The thumb presses this button to push a used tip off a pipette: up to 25 N, about 7 mm off the rod's axis, over 7 mm of travel. It also ends that travel by landing on the handle's deck.

Heights are from the deck at rest; distances forward are from the plunger's axis.
- Rod: 2.5 mm, knurled at its upper end, 12 forward and 4 to one side. Its top is at 28.5, and a clip on it has its upper face at 21.5. A spring under the clip returns the rod.
- Hood pocket: rounded in plan, 8.2 to 20.1 forward, 20.8 wide. The hood's front edge slopes from 17.7 high at 10.6 forward to 14.1 at 25 forward.
- Fixed round flange on the plunger's axis: 20.5 mm across, at heights 27 to 30. The button passes below it on each stroke and must find its way back.

Steam at 121 °C. 50,000 a year.

PP moulds this shell in one shot, stands the steam and is stiff enough for a thumb.

A skirt runs down inside the pocket with about 0.4 mm of clearance and guides the button against the off-centre push. Its foot hangs 7 mm above the deck, so it is also the end stop. The thumb pad reaches about 26.5 mm forward, and its underside still clears the hood's sloping edge by about 1 mm at full travel.

The rod presses into a 2.42 mm hole, 7 mm deep, in a ribbed boss. Its end meets the hole's floor, so the knurl only has to keep the button on.

When pressed, the roof drops below the fixed flange. The room round the flange therefore starts with 0.15 mm of clearance and flares 12° upward, and the flange leads a slightly tilted button back. A tongue of the cavity forms this flare without a slide. The shell is hollow, with skirt walls of 1.4 to 1.9 mm, and the pad is cored from below.

The model, in build123d:

```python
"""Ejector button, at rest. Z counts from the handle's lower rim, so the deck is at DECK_Z, 83.5; X points forward from the plunger's axis."""

from math import radians, tan
from build123d import *

DRAFT = 0.6
WALL = 1.6
CUT, KEEP = Mode.SUBTRACT, Mode.INTERSECT
EJECT = 7
HALF = 12
REAR = -11.5
FRONT = 21.7
FULLNESS = (0.75, 0.85)
POCKET_X = 8.2
HEAD_TOP = 122
BUTTON_LINE, BUTTON_EDGE = [(6, 113.8), (12, 114.4), (18, 115), (22.8, 114.5), (25.9, 112.8), (28.2, 109)], 0.8
DECK_Z = 83.5
ROD_AT = (12, -4)
ROD_D = 2.5
ROD_Z = (0.5, 112)
BUTTON_BOSS_Z = 105
BUTTON_LEAD_Z = 111.5
BUTTON_LEAD = 12
BARREL_D = 20.5


def lean(length):
    return length * tan(radians(DRAFT))


def outline(*run, plane=Plane.XZ):
    """A closed outline through corners; a list among them is a smooth curve."""
    ends = [(step[0], step[-1]) if isinstance(step, list) else (step, step) for step in run]
    with BuildSketch(plane) as sketch:
        with BuildLine():
            for step, (_, last), (following, _) in zip(run, ends, ends[1:] + ends[:1]):
                if isinstance(step, list):
                    Spline(*step)
                Line(last, following)
        make_face()
    return sketch.sketch


def pad(plane, u, v, radius=0):
    """A rectangle over the spans u and v of a plane."""
    with BuildSketch(plane) as sketch:
        with Locations((sum(u) / 2, sum(v) / 2)):
            Rectangle(u[1] - u[0], v[1] - v[0])
        if radius:
            fillet(sketch.vertices(), radius)
    return sketch.sketch


def disc(d, z=0, at=(0, 0)):
    with BuildSketch(Plane.XY.offset(z)) as sketch:
        with Locations(at):
            Circle(d / 2)
    return sketch.sketch


def peg(d, start, end, at=(0, 0)):
    """A round of diameter d at the height start, with draft toward the height end."""
    with BuildPart() as part:
        with Locations(Plane((*at, start), z_dir=(0, 0, end - start))):
            Cone(d / 2, d / 2 - lean(abs(end - start)), abs(end - start), align=(Align.CENTER, Align.CENTER, Align.MIN))
    return part.part


def across(width):
    return -width / 2, width / 2


def egg(front, z, inset=0, half=HALF, back=HALF, blunt=0.55):
    """The grip's section: round behind, full in front."""
    x, w = REAR + back, half - inset
    quarters = [Edge.make_bezier((x, y, z), (x + along * (end - x), y, z), (end, out * y, z), (end, 0, z))
                for end, (along, out), side in ((front - inset, FULLNESS, -w), (REAR + inset, (blunt, blunt), w)) for y in (side, -side)]
    return Face(Wire(quarters))


def flange_room():
    """The button's room round the barrel's flange; it flares upward, and leads the returning button past the flange's underside"""
    r, flare = BARREL_D / 2 + 0.15, (HEAD_TOP - BUTTON_LEAD_Z) * tan(radians(BUTTON_LEAD))
    with BuildPart() as room:
        revolve(outline((0, BUTTON_LEAD_Z), (r, BUTTON_LEAD_Z), (r + flare, HEAD_TOP), (0, HEAD_TOP)), Axis.Z)
    return room.part


foot, back = DECK_Z + EJECT, POCKET_X + 0.7
with BuildPart() as button:
    loft([egg(21.8, 104.5, 0.4), egg(23.1, 108, 0.25), egg(26.3, 111.5, 0.1), egg(31, 116, -0.1)])
    extrude(outline([(back - 0.3, 111.6), (9.3, 110), (11, 109.3)], (25, 106.2), (25, 100), (back - 0.3, 100)), 20, both=True, mode=CUT)
    with BuildPart(mode=CUT):  # the nose is cored from below
        loft([egg(22.8, 104, 1.75), egg(22.8, 112.6, 1.9)])
        extrude(pad(Plane.XY.offset(104), (15, 25), across(15)), 9, taper=DRAFT, mode=KEEP)
    loft([egg(FRONT, foot, WALL + 0.5), egg(FRONT, 113, WALL + 0.5 - lean(113 - foot))])
    extrude(outline(BUTTON_LINE, (BUTTON_LINE[-1][0], 80), (BUTTON_LINE[0][0], 80)), 20, both=True, mode=KEEP)
    fillet(button.faces().filter_by(GeomType.EXTRUSION).sort_by(Axis.Z)[-1].edges().filter_by_position(Axis.X, back, 30), BUTTON_EDGE)
    extrude(outline((back + 0.1, 80), (back - 0.3, 120), (-20, 120), (-20, 80)), 20, both=True, mode=CUT)
    # hollow and open behind, with a ribbed boss for the rod
    loft([egg(FRONT, foot, 2 * WALL + 0.3), egg(FRONT, 112.6, 2 * WALL + 0.3 + lean(112.6 - foot))], mode=CUT)
    add(peg(4.5, 113, BUTTON_BOSS_Z, ROD_AT))
    add(flange_room(), mode=CUT)
    extrude(pad(Plane.XY.offset(113), (ROD_AT[0], 18.5), (ROD_AT[1] - 0.65, ROD_AT[1] + 0.65)), BUTTON_BOSS_Z + 0.5 - 113, taper=DRAFT)
    extrude(disc(ROD_D - 0.08, BUTTON_BOSS_Z, ROD_AT), ROD_Z[1] - BUTTON_BOSS_Z, mode=CUT)

result = button.part
```
